We need the right-hand landing skid for a 58 kg farm drone. Coordinates start on the ground under the aircraft's middle: x forward, y left, z up.

Two clamps under the frame, bored 22 mm, take its upper ends. The front one tops out at (210, -157, 456) and points 13° forward and 11° outward on the way down. The rear one tops out at (-232, -157, 522) and points 14° backward and 8° outward. An M5 bolt crosses each from the outer side, square to the leg, 46 mm below its top. A clamp for the cross tube, also bored 22 mm, grips the rear leg at z = 212 with an M4 cross bolt that runs fore and aft.

Landing at 2 g puts 285 N up and 171 N sideways on each foot. Humps of 40 mm between the feet must not rock the aircraft. Mud and fertiliser get everywhere. Yearly need: 10,000.

One bent tube makes both legs and the runner without a joint. The clamps set 22 mm outside; I choose a 2.5 mm wall in 6061-T6. The front clamp sees most, since the cross tube braces the rear legs: at its mouth 171 N × 0.40 m + 285 N × 0.064 m = 87 N m. At the bolt hole 14 mm further in, about 66 N m / 435 mm³ gives 152 MPa, against a yield of about 240. A much harder landing will bend the tube, which then unbolts.

The runner touches the ground only on two short flats. Between them it rises 45 mm, so a 40 mm hump passes underneath. The feet stand 232 mm from the middle, wider than the clamps, against tipping.

Every bend has the same 55 mm radius, 2.5 times the diameter, so one former does them all. The tube is bent soft, then aged to full strength, and the two 5.5 mm holes, the 4.5 mm hole and the two 5 mm drain holes are drilled last, where bending can't distort them.

Water and dissolved fertiliser run in at the tube's open upper ends. Without a way out they would collect in both feet and eat the aluminium from inside, so each flat has a 5 mm drain hole through the middle of its underside. Mud can plug these holes, so they must be poked clear whenever the aircraft is washed.

The model, in build123d:

```python
"""Right skid."""

import math
from collections import namedtuple
from build123d import *

End = namedtuple("End", "x z turn cant azimuth cone length roll clip leg knee")
FRONT = End(230, 501, 0, 10, 49, -3, 668, -2, 65, -28, (280, 214, 155))
REAR = End(-255, 561, 180, 6, 51, 3, 648, 6, 55, -19, (-326, 213, 142))
SKID_D, SKID_WALL, SKID_R, SKID_Y = 22, 2.5, 55, 232
LEG_Y, LEG_Z = 157, -41
SKID_RUN = [(252, SKID_Y, SKID_D / 2), (160, SKID_Y, SKID_D / 2), (72, 227, 56), (-95, 227, 56), (-183, SKID_Y, SKID_D / 2), (-275, SKID_Y, SKID_D / 2)]
LEG_BOLT = (0, -46)
STAY_Z = 212
DRAIN_D, DRAIN_XS = 5, (190, -217)  # in the middle of each flat, the tube's low points
CLEAR = {2.9: 3.3, 3: 3.4, 4: 4.5, 4.2: 4.7, 5: 5.5, 6: 6.2}
ADD = Mode.ADD
CUT = Mode.SUBTRACT
HERE = Location()
FLIP = Rot(180, 0, 0)


def point(frame, *xyz):
    return (frame * Pos(*xyz)).position


def way(frame, *xyz):
    return point(frame, *xyz) - frame.position


def facing(xyz, z_dir, x_dir=None):
    return Location(Plane(xyz, x_dir=x_dir, z_dir=z_dir))


def bay(end):
    """The tilted axes of one end of the aircraft's frame: X outward along the aircraft, Z up."""
    return Pos(end.x, 0, end.z) * Rot(0, -end.cant, 0) * Rot(0, 0, end.turn)


def leg(end, side):
    """The top of a leg: Y up along it, Z outward."""
    top = point(bay(end), end.leg, side * LEG_Y, LEG_Z)
    up = (top - Vector(end.knee[0], math.copysign(end.knee[1], top.Y), end.knee[2])).normalized()
    across = up.cross(Vector(0, top.Y, 0)).normalized()
    return facing(top, across.cross(up), across)


def skid_points(side):
    run = [FRONT.knee, *SKID_RUN, REAR.knee]
    return [leg(FRONT, side).position, *(Vector(x, side * y, z) for x, y, z in run), leg(REAR, -side).position]


def tee(side):
    """Where the cross tube meets a rear leg: X outward along the cross tube, Y up."""
    top, up = leg(REAR, -side).position, way(leg(REAR, -side), 0, 1, 0)
    return facing(top + up * ((STAY_Z - top.Z) / up.Z), Vector(0, side, 0).cross(up), (0, side, 0))


def posts(spots, d, z0, z1, draft=0, at=HERE, mode=ADD):
    """Round bosses or holes, d across at z0, narrowing by the draft toward z1."""
    high = abs(z1 - z0)
    solid = Solid.make_cone(d / 2, d / 2 - high * math.tan(math.radians(draft)), high) if draft else Solid.make_cylinder(d / 2, high)
    add([at * Pos(x, y, z0) * (HERE if z1 > z0 else FLIP) * solid for x, y in spots], mode=mode)


def post(d, z0, z1, draft=0, at=HERE, mode=ADD):
    posts([(0, 0)], d, z0, z1, draft, at, mode)


def skid_holes(side):
    return [at * Pos(*LEG_BOLT, SKID_D / 2) for at in (leg(FRONT, side), leg(REAR, -side))]


side = -1

corners = skid_points(side)
edges, last = [], corners[0]
for a, b, c in zip(corners, corners[1:], corners[2:]):
    u, v = (b - a).normalized(), (c - b).normalized()
    half = math.radians(u.get_angle(v)) / 2
    cut_back, crown = SKID_R * math.tan(half), b + (v - u).normalized() * SKID_R * (1 / math.cos(half) - 1)
    edges += [Edge.make_line(last, b - u * cut_back), Edge.make_three_point_arc(b - u * cut_back, crown, b + v * cut_back)]
    last = b + v * cut_back
with BuildPart() as p:
    with BuildSketch(Plane(corners[0], z_dir=corners[1] - corners[0])):
        Circle(SKID_D / 2)
        Circle(SKID_D / 2 - SKID_WALL, mode=CUT)
    sweep(path=Wire([*edges, Edge.make_line(last, corners[-1])]))
    for at in skid_holes(side):
        post(CLEAR[5], 1, -SKID_D - 1, at=at, mode=CUT)
    post(CLEAR[4], -SKID_D, SKID_D, at=tee(side), mode=CUT)
    posts([(x, side * SKID_Y) for x in DRAIN_XS], DRAIN_D, -1, SKID_D / 2, mode=CUT)  # through the underside only

result = p.part
```
